Twelve 1.2 mm pistons in a pipette's handle each need a sealed chamber, 2,000 sets a year, autoclaved at 121 °C. From the lead screw's axis and the block's top face, the pistons stand 1.9, 5.7 and 9.5 mm to the front and to the back, in rows 6.5 mm to either side, and reach 18 mm down; each has a 1.2 x 1 mm O-ring under a flat cap held by M2 screws at ±6.4, ±2.3 mm, and an air tube 0.7 mm across from below. The screw's 2.7 mm journal has a 5.8 x 1 mm collar between two 7 x 0.5 mm washers, two 2 mm guide pins, 10.3 mm to the front and to the back, carry 4 mm springs that are 17 mm long at their shortest, 4.1 mm of it above the face, and the handle leaves 25 mm of width, 14 mm to the front and 17.5 mm to a half-elliptical back.

Seal pockets in exact places and bores almost ten diameters deep are safer drilled than moulded at this volume, so I mill the block from PEI plate, which stands the steam.

It measures 27 x 20 x 22 mm. Square corners would hit the handle's round back, so they have a 4 mm radius. The bores are 1.9 mm wide, clear of the pistons, and 18.5 mm deep, 0.5 mm past their lowest point.

Each O-ring pocket is 2.95 mm across, which leaves 0.875 mm for the 1 mm cord: 12.5% squeeze. It is 1.1 mm deep, so floor and cap keep the ring from rolling. A 3.3 mm lead-in spares the ring at assembly and leaves 0.5 mm to the next one.

The thrust pocket is 2.15 mm deep for collar and washers, with 0.15 mm of end play. Spring pockets go down 13 mm. From below, 0.75 mm holes end on a shoulder round a 0.5 mm passage.

CAD program (CadQuery, mm):

```python
"""Cylinder block, on the lead screw's axis: x runs to the handle's front, and z up from the underside, so the top face is at z = 22."""

import cadquery as cq

CHANNELS = 12
THROAT_D = 0.5
NIPPLE_IN = 2.8
NIPPLE_HOLE = 0.75
BLOCK = (27, 20, 22)
BLOCK_R = 4
BORE_D = 1.9
BORE_DEEP = 18.5
BORES = [((k % 6 - 2.5) * 3.8, 6.5 if k < 6 else -6.5) for k in range(CHANNELS)]
SEAL_POCKET = 2.95
SEAL_DEEP = 1.1
SEAL_LEAD = 3.3
CAP_SCREWS = [(n, z) for n in (-6.4, 6.4) for z in (-2.3, 2.3)]
GUIDE_N = 10.3
GUIDE_D = 2
GUIDE_IN = 20
SPRING_POCKET = (4.3, 13)  # a spring on each guide pin keeps nut and collar on one flank, with more force than the seals drag
SCREW_BLANK = 2.7
COLLAR = (5.8, 1)
JOURNAL_L = 3
WASHER_T = 0.5
THRUST_D = 7.2
END_PLAY = 0.15
CAP_TAP, GUIDE_HOLE, JOURNAL_D, THRUST_DEEP = 6.3, GUIDE_D + 0.05, SCREW_BLANK + 0.1, COLLAR[1] + 2 * WASHER_T + END_PLAY


def guides():
    return [(side * GUIDE_N, 0) for side in (-1, 1)]


top = BLOCK[2]
nipples = cq.Workplane("XY").pushPoints(BORES).circle(NIPPLE_HOLE / 2).extrude(NIPPLE_IN)

block = (
    cq.Workplane("XY")
    .box(*BLOCK, centered=(True, True, False))
    .edges("|Z")
    .fillet(BLOCK_R)
    .faces(">Z")
    .workplane(origin=(0, 0, top))
    .pushPoints(BORES)
    .cboreHole(BORE_D, SEAL_POCKET, SEAL_DEEP, BORE_DEEP)
    .pushPoints(BORES)
    .cskHole(THROAT_D, SEAL_LEAD, 90, top)
    .pushPoints([(0, 0)])
    .cboreHole(JOURNAL_D, THRUST_D, THRUST_DEEP, THRUST_DEEP + JOURNAL_L)
    .pushPoints(CAP_SCREWS)
    .cboreHole(1.6, 2, CAP_TAP, CAP_TAP + 1)
    .pushPoints(guides())
    .cboreHole(GUIDE_HOLE, SPRING_POCKET[0], SPRING_POCKET[1], GUIDE_IN)
    .cut(nipples)
)

result = block
```
